Most tape libraries leave the works with four of their drive bays empty. Each empty bay must be shut at the rear, or the drives' fans draw their own warm exhaust air back in through it instead of fresh air from the front.

Origin: centre of the opening, bay's floor, rear wall's outer face.

- Opening: x = ±102.4, up to z = 85.4. A 4 mm square tooth fills its top corner at +x.
- The bay's shelf sticks out 1.8 mm from the wall: its floor lies below z = 0, and its sides stand at x = ±102.4 up to z = 8. The next shelf begins at z = 90.8.
- One tapped M3 hole in the wall, at x = -111, z = 42.5, takes a thumb screw.
- Inside, 40 mm behind the wall are free.
- Pressure difference: 70 Pa at most.
- Removed by hand, without tools.
- Quantity: 8,000 a year.

With 70 Pa on 204 x 85 mm the load is only 1.2 N, so a single thin plate and the one screw are enough. At 8,000 a year it is stamped from galvanised strip, 1.21 mm thick, and folded once.

The plate lies on the rear wall between the shelf's sides, 204 mm wide. It starts 0.3 mm above the shelf's floor and ends at z = 87. That covers the opening's top edge by 1.6 mm and stays 3.8 mm below the next shelf. At the sides slits of 0.4 mm remain, which let little air through.

An ear 20 mm high reaches past the opening to the thumb screw.

The screw alone would let the far end swing. There a 14 mm leg is bent into the opening, from z = 2 to 80.5. Swung upward, this leg meets the tooth after 0.9 mm; swung downward, the plate meets the shelf after 0.3 mm. The leg also stiffens the end that no screw holds.

CAD program (CadQuery, mm):

```python
"""Drive filler. Covers an empty bay; its far end is bent into the opening.

x is the brief's x, and y is the brief's z, the height over the bay's floor.
z runs into the cabinet from the plate's outer face; the rear wall's outer face is at z = T.
"""

import math
import cadquery as cq

T = 1.21
BEND_R = 1.6
B = T + BEND_R
CLEAR3 = 3.4
BAY_W, BAY_H, BAY_EAR = 204, 85, -111
BAY_KEY = 4


def patch(x0, y0, x1, y1):
    return cq.Workplane("XY").moveTo((x0 + x1) / 2, (y0 + y1) / 2).rect(abs(x1 - x0), abs(y1 - y0))


def flange(x, y0, y1, height):
    """A square bend and its leg, from y0 to y1, on the +x edge of a sheet that lies on z = 0."""
    s = math.sqrt(0.5)
    return (
        cq.Workplane("XZ", origin=(x, y0, 0))
        .moveTo(-B, 0)
        .threePointArc((-B + B * s, B - B * s), (0, B))
        .lineTo(0, height)
        .lineTo(-T, height)
        .lineTo(-T, B)
        .threePointArc((-B + BEND_R * s, B - BEND_R * s), (-B, T))
        .close()
        .extrude(y0 - y1)
    )


far, ends = BAY_W / 2, (2, BAY_H - BAY_KEY - 0.5)
sheet = patch(-far, 0.3, far - B, BAY_H + 2).extrude(T)
ear = (
    patch(BAY_EAR - 5, BAY_H / 2 - 10, 0, BAY_H / 2 + 10)
    .moveTo(BAY_EAR, BAY_H / 2)
    .circle(CLEAR3 / 2)
    .extrude(T)
)
filler = sheet.union(ear).union(flange(far, *ends, 14))

result = filler
```
